- It holds a drone's folding arm open in flight, and a gloved hand releases it.
- Datum: the fold pin's axis. x runs out along the arm, y toward the latch side.
- It rocks on a 5 mm pin at (125, 56), in a rib on the arm 20 mm thick whose top is at y = 64.5.
- It holds a fixed roller, 13 mm across, at (36, 57.5), in a fork 55.4 mm wide. The arm must latch by itself when swung open.
- The arm's tube lies below the handle, its surface at y = 44.5.
- A 12 mm coil spring at x = 146 pushes the handle away from the tube.
- A safety catch, 14 mm wide with its washer, swings on a 4 mm pin at (250, 71).
- Load: 92 N m about the fold pin, which is 1.6 kN on the roller.
- 1,200 a year, outdoors, washed daily.

The hook must hold 1.6 kN and never creep open. I put its face on the roller's inner side, so the lever works in tension. The roller's centre lies 1.5 mm further out than the pivot, so load turns the hook inward. The tip reaches 4 mm past that centre.

Between hook and rib the body is 52 x 6.5 mm. The pull lies 10 mm off its middle, which gives about 50 MPa, easy for 6061-T6. The outline is milled from one side, and the part is anodised.

As the arm swings, the roller passes the hook on an arc about the fold pin, and its outer side runs 74.3 mm from that pin. To clear it the hook must rise 15 mm. The handle meets the tube after 9.5°, which lifts it 15.8 mm and leaves 0.9 mm between tip and roller. A 26 mm ramp ahead of the hook rides over the roller as the arm opens.

Two ears straddle the rib with 0.4 mm each side. A shallow 13 mm seat keeps the spring in place. The handle's end is slotted for the safety catch; one ear grips its pin and the other guides it.

CAD program (build123d, mm):

```python
"""Latch lever. Rocker latch: its hook holds the catch roller until the handle is pressed to the tube."""

import math
from typing import NamedTuple
from build123d import *

Y = Vector(0, 1, 0)
Z = Vector(0, 0, 1)
PITCH = {3: 0.5, 4: 0.7, 5: 0.8, 6: 1, 8: 1.25, 24: 1.5}
TAP_DRILL = {3: 2.5, 4: 3.3, 5: 4.2, 6: 5, 8: 6.8, 24: 22.5}
PIN_PRESS = 0.02  # a hole that grips a ground m6 parallel pin is reamed this much under: 0.011 to 0.035 tight over both tolerances


def sin(a):
    return math.sin(math.radians(a))


def cos(a):
    return math.cos(math.radians(a))


class Bore(NamedTuple):
    """A hole from its mouth along a direction. kind: drill, flat (flat bottom), point (it ends in the drill's point), ream, bore, tap (blind) or thread (tapped through)."""
    mouth: tuple
    along: Vector
    d: float
    depth: float
    kind: str = "drill"
    lead: float = 0  # chamfer at the mouth


def drill(holes):
    for h in holes:
        top = Plane(Vector(h.mouth), z_dir=h.along)
        add(Solid.make_cylinder(h.d / 2, h.depth, top), mode=Mode.SUBTRACT)
        if h.lead:
            add(Solid.make_cone(h.d / 2 + h.lead, h.d / 2, h.lead, top), mode=Mode.SUBTRACT)
        if h.kind == "point":
            add(Solid.make_cone(h.d / 2, 0, 0.3 * h.d, top.offset(h.depth)), mode=Mode.SUBTRACT)
        if h.kind == "tap":
            add(Solid.make_cylinder(TAP_DRILL[h.d] / 2, h.depth + 2 * PITCH[h.d], top), mode=Mode.SUBTRACT)


def outline(points, plane=Plane.XY, radius=0):
    """A sketch through points (x, y) or (x, y, corner radius)."""
    with BuildSketch(plane) as sketch:
        Polygon(*[p[:2] for p in points], align=None)
        for p in points:
            if r := (p[2] if len(p) > 2 else radius):
                fillet(sketch.vertices().sort_by_distance((*p[:2], 0))[0], r)
    return sketch.sketch


def prism(points, plane, start, end, radius=0, mode=Mode.ADD, taper=0):
    extrude(outline(points, plane.offset(start), radius), end - start, dir=plane.z_dir, taper=taper, mode=mode)


def block(x, y, z, mode=Mode.ADD, radius=0):
    """A box between the ranges x, y and z, its upright edges rounded."""
    prism([(x[0], y[0]), (x[1], y[0]), (x[1], y[1]), (x[0], y[1])], Plane.XY, *z, radius, mode)


TUBE_T = 22
TUBE_D = 45
CATCH = (36, 57.5)
ROLLER_D = 13
PIVOT, PIVOT_R, LEVER_PIN_D = (125, 56), 8.5, 5
RIB_HALF = 10
RIB_TOP = PIVOT[1] + PIVOT_R
SPRING_X = 146
SPRING_D = 12
SPRING_TOP = RIB_TOP + 1.5
LEVER_TRAVEL, LEVER_END, LEVER_H, LEVER_TIP_H, LEVER_BLEND = 9.5, 255, 26, 21, 6.5
HOOK_X, HOOK_TIP, RAMP, RAMP_L = CATCH[0] - ROLLER_D / 2, CATCH[1] - 4, 55, 26  # the ramp reaches past the roller's path, so the opening arm lifts the hook
RAMP_END = (HOOK_X - 2 - RAMP_L * cos(RAMP), HOOK_TIP + RAMP_L * sin(RAMP))
TUBE_TOP = TUBE_T + TUBE_D / 2
HANDLE_T = PIVOT[1] + (TUBE_TOP - PIVOT[1] + (LEVER_END - PIVOT[0]) * sin(LEVER_TRAVEL)) / cos(LEVER_TRAVEL)  # meets the tube when pressed
LUG, LEVER_BACK = PIVOT[1] - 6, RIB_TOP + 6.5
SAFETY_EYE = 5
SAFETY_W = 14
SAFETY_PIN_D = 4
SAFETY_STOP = 6.3
SAFETY = (LEVER_END - SAFETY_EYE, HANDLE_T + SAFETY_EYE)
LEVER = [(HOOK_X, HOOK_TIP), (HOOK_X, RIB_TOP, LEVER_BLEND), (PIVOT[0] - 12, RIB_TOP, LEVER_BLEND), (PIVOT[0] - 5, LUG, 4), (PIVOT[0] + 5, LUG, 4),
         (PIVOT[0] + 12, RIB_TOP, LEVER_BLEND), (165, RIB_TOP), (LEVER_END - 15, HANDLE_T), (LEVER_END, HANDLE_T), (LEVER_END, SAFETY[1] + SAFETY_EYE, 3), (LEVER_END - 15, SAFETY[1] + SAFETY_EYE),
         (205, LEVER_BACK, 60), (42, LEVER_BACK, 40), (RAMP_END[0] + 2.5, RAMP_END[1] + 2, 1.5), RAMP_END, (HOOK_X - 2, HOOK_TIP)]
LEVER_FACE = [(0, LEVER_H), (80, LEVER_H), (LEVER_END, LEVER_TIP_H, 6)]
LEVER_SLOT = (PIVOT[0] - 18, PIVOT[0] + 18)
LEVER_HOLES = [Bore((*PIVOT, LEVER_H), -Z, LEVER_PIN_D + 0.2, 2 * LEVER_H), Bore((SPRING_X, RIB_TOP, 0), Y, SPRING_D + 1, SPRING_TOP - RIB_TOP, "flat"),
               *(Bore((*SAFETY, s * (LEVER_TIP_H + 0.5)), -s * Z, d, LEVER_TIP_H - SAFETY_W / 2 + 1, kind)  # one ear grips the safety pin, the other guides it
                 for s, d, kind in ((-1, SAFETY_PIN_D + 0.1, "drill"), (1, SAFETY_PIN_D - PIN_PRESS, "ream")))]

with BuildPart() as lever:
    prism(LEVER, Plane.XY, -LEVER_H, LEVER_H)
    prism([*LEVER_FACE, *((x, -z, *r) for x, z, *r in reversed(LEVER_FACE))], Plane.XZ, -80, -40, mode=Mode.INTERSECT)
    block(LEVER_SLOT, (LUG - 1, RIB_TOP), (-RIB_HALF - 0.4, RIB_HALF + 0.4), Mode.SUBTRACT)
    prism([(x, s * SAFETY_W / 2) for x, s in ((SAFETY[0] - SAFETY_STOP, 1), (SAFETY[0] - SAFETY_STOP, -1), (LEVER_END + 5, -1), (LEVER_END + 5, 1))], Plane.XZ, -80, -40, 1.6, Mode.SUBTRACT)
    drill(LEVER_HOLES)

result = lever.part
```
